- Ties one jaw of an air gripper to a central pinion, so that both jaws move alike.
- Datum: pinion axis (x, z = 0) and the jaw's back face (y = 0), in mm, with the jaw 3 short of its outer stop. From there it moves 50 toward -x.
- Pinion: module 1.5, 20 teeth, 20 degrees, from y 3.75 to 21.75.
- Jaw: back face from x 68.5 to 176.5, M6 threads at x 96 and 148, 6 mm dowels at x 80 and 164, all at z 21. The dowels' distance varies by ±0.04.
- A fixed plate, |x| up to 15, rises to y 2.5.
- Channel: wall at z 28.7, floor at y 23, end plate at x 180.
- An inductive switch at x 56, z 21 looks down from y 21. It must see steel at the outer stop and at 13 in, but none from 1.5 out to 11.5 in.
- Tooth load up to 1,800 N. Twenty a year.

The rack has to hang far beyond its jaw and pass over the fixed plate. I mill it from bar, 183 x 20 x 15 mm, and relieve the overhanging part by 4 mm underneath, which clears the plate by 1.5 mm.

Sixteen tooth gaps cover the 53 mm of travel, with spare at both ends. The teeth are 16 mm wide over most of their run and 13 mm at the switch's notch, so 1,800 N makes up to 1,800 / (13 x 1.5 x 0.48) = 192 MPa. That calls for 42CrMo4 with induction-hardened teeth. The inside corners of the notch and the foot have a 0.5 mm radius. So have the tooth roots, since hardened teeth with sharp roots would crack there first. The radius takes up 0.33 of the 0.375 mm between the root and the pinion's tips, so they don't rub on it.

The teeth push the rack away with 1,800 x tan 20° = 655 N. Its back stands 0.2 mm from the channel's wall. The overhanging rack bears the thrust itself until it has given way by that 0.2 mm; the wall takes only the rest.

The inner dowel, nearest the mesh, has the reamed hole; the outer one has a slot along the rack. A notch in the top, 3 mm deep from x 54.5 to 67.5, gives the switch its off range.

The part in FreeCAD (millimetres):

```python
"""Rack."""

import math
import FreeCAD as App
import Part
from FreeCAD import Vector

LEAD = 0.5  # chamfer at each bore, seat and shaft end
ROOT_R = 0.5  # in the inside corners of the notch and the foot, and in the tooth roots
DOWEL_PLAY, DOWEL_FLOAT = 0.04, 1  # by which the slot for a pair's second dowel is wider and longer than the dowel
BACK_STROKE = 3
MODULE, TEETH, PRESSURE_ANGLE, BACKLASH = 1.5, 20, 20, 0.1
PITCH_R = MODULE * TEETH / 2
RACK_W, RACK_H, RACK_FOOT_H, RACK_TIP, RACK_FOOT, RACK_END, RACK_GAPS = 15, 20, 4, -13, 74, 170, range(-2, 14)
RACK_Z = PITCH_R - MODULE + RACK_W / 2
RACK_SCREW_X, RACK_DOWEL_X = (96, 148), (80, 164)  # the two dowels set the mesh
RACK_SLOT_DEPTH = 11  # the outer dowel stands in a slot in the rack's foot
SENSE_X = 56
SENSE_NOTCH = 3
SENSE_MARGIN = 1.5
FINGER_X1 = 312
SIDE_T = 12
PAD_T = 14
PAD_WEB = 10
PAD_X = FINGER_X1 - SIDE_T - PAD_T
PAD_LIP = PAD_T - PAD_WEB
RAIL_X1 = 277
GRIP_TRAVEL = PAD_X + PAD_LIP - RAIL_X1
CLEARANCE = {3: 3.4, 4: 4.5, 5: 5.5, 6: 6.6, 8: 9, 10: 11, 12: 13.5}
HEADS = {3: (5.5, 2.5), 4: (7, 3), 5: (8.5, 4), 6: (10, 5), 8: (13, 6), 10: (16, 8), 12: (18, 10)}  # ISO 4762: head, key
SCREW, DOWEL = 6, 6
DOWEL_PILOT = DOWEL - 0.2
RACK_NOTCH = (SENSE_X - BACK_STROKE + SENSE_MARGIN, SENSE_X + GRIP_TRAVEL - SENSE_MARGIN)


def block(x0, x1, y0, y1, z0, z1):
    return Part.makeBox(x1 - x0, y1 - y0, z1 - z0, Vector(x0, y0, z0))


def half_gap(height):
    return (math.pi * MODULE / 2 + BACKLASH) / 2 - height * math.tan(math.radians(PRESSURE_ANGLE))


def countersink(x, y, way, d):
    """The 45 degree chamfer at the mouth of a dowel's bore of diameter d."""
    mouth = DOWEL + 2 * LEAD
    return Part.makeCone(mouth / 2, d / 2, (mouth - d) / 2, Vector(x, y, RACK_Z), Vector(0, way, 0))


def dowel_slot(x, d, depth):
    """The slot for the second dowel, from y = 0 into the piece."""
    r = (d + DOWEL_PLAY) / 2
    c = (d + DOWEL_FLOAT) / 2 - r
    a, b = Vector(x - c, 0, RACK_Z - r), Vector(x + c, 0, RACK_Z - r)
    e, f = Vector(x + c, 0, RACK_Z + r), Vector(x - c, 0, RACK_Z + r)
    wire = Part.Wire([
        Part.LineSegment(a, b).toShape(),
        Part.Arc(b, Vector(x + c + r, 0, RACK_Z), e).toShape(),
        Part.LineSegment(e, f).toShape(),
        Part.Arc(f, Vector(x - c - r, 0, RACK_Z), a).toShape(),
    ])
    return Part.Face(wire).extrude(Vector(0, depth, 0))


z0, z1 = RACK_Z - RACK_W / 2, RACK_Z + RACK_W / 2
rack = block(RACK_TIP, RACK_END, 0, RACK_H, z0, z1)
rack = rack.cut(block(RACK_TIP, RACK_FOOT, 0, RACK_FOOT_H, z0, z1))
rack = rack.cut(block(*RACK_NOTCH, RACK_H - SENSE_NOTCH, RACK_H, z0, z1))
corners = [e for e in rack.Edges
           if abs(e.BoundBox.ZLength - RACK_W) < 0.01
           and e.CenterOfMass.x > 0 and 1 < e.CenterOfMass.y < RACK_H - 1]
rack = rack.makeFillet(ROOT_R, corners)

# Tooth gaps
points = [Vector(s * half_gap(h), 0, PITCH_R + h)
          for s, h in ((1, -MODULE), (1, 1.25 * MODULE), (-1, 1.25 * MODULE), (-1, -MODULE))]
gap = Part.Face(Part.makePolygon(points + points[:1])).extrude(Vector(0, RACK_H, 0))
roots = [e for e in gap.Edges if e.BoundBox.ZMin > PITCH_R + MODULE and e.BoundBox.YLength > 1]
gap = gap.makeFillet(ROOT_R, roots)
for k in RACK_GAPS:
    rack = rack.cut(gap.translated(Vector(k * math.pi * MODULE, 0, 0)))

# Counterbored screw holes
for x in RACK_SCREW_X:
    top = Vector(x, RACK_H, RACK_Z)
    rack = rack.cut(Part.makeCylinder(CLEARANCE[SCREW] / 2, RACK_H, top, Vector(0, -1, 0)))
    rack = rack.cut(Part.makeCylinder((HEADS[SCREW][0] + 1) / 2, SCREW + 0.5, top, Vector(0, -1, 0)))

# A reamed hole on the first dowel sets the piece, and a slot on the second only clocks it
first, second = RACK_DOWEL_X
for x, d in ((first, DOWEL), (second, DOWEL_PILOT)):
    rack = rack.cut(Part.makeCylinder(d / 2, RACK_H, Vector(x, 0, RACK_Z), Vector(0, 1, 0)))
    rack = rack.cut(countersink(x, RACK_H, -1, d))
rack = rack.cut(countersink(first, 0, 1, DOWEL))
rack = rack.cut(dowel_slot(second, DOWEL, RACK_SLOT_DEPTH))
mouth = [e for e in rack.Edges
         if abs(e.CenterOfMass.y) < 0.01
         and e.CenterOfMass.distanceToPoint(Vector(second, 0, RACK_Z)) < 4]
rack = rack.makeChamfer(LEAD, mouth)

result = rack
Part.show(result)
```
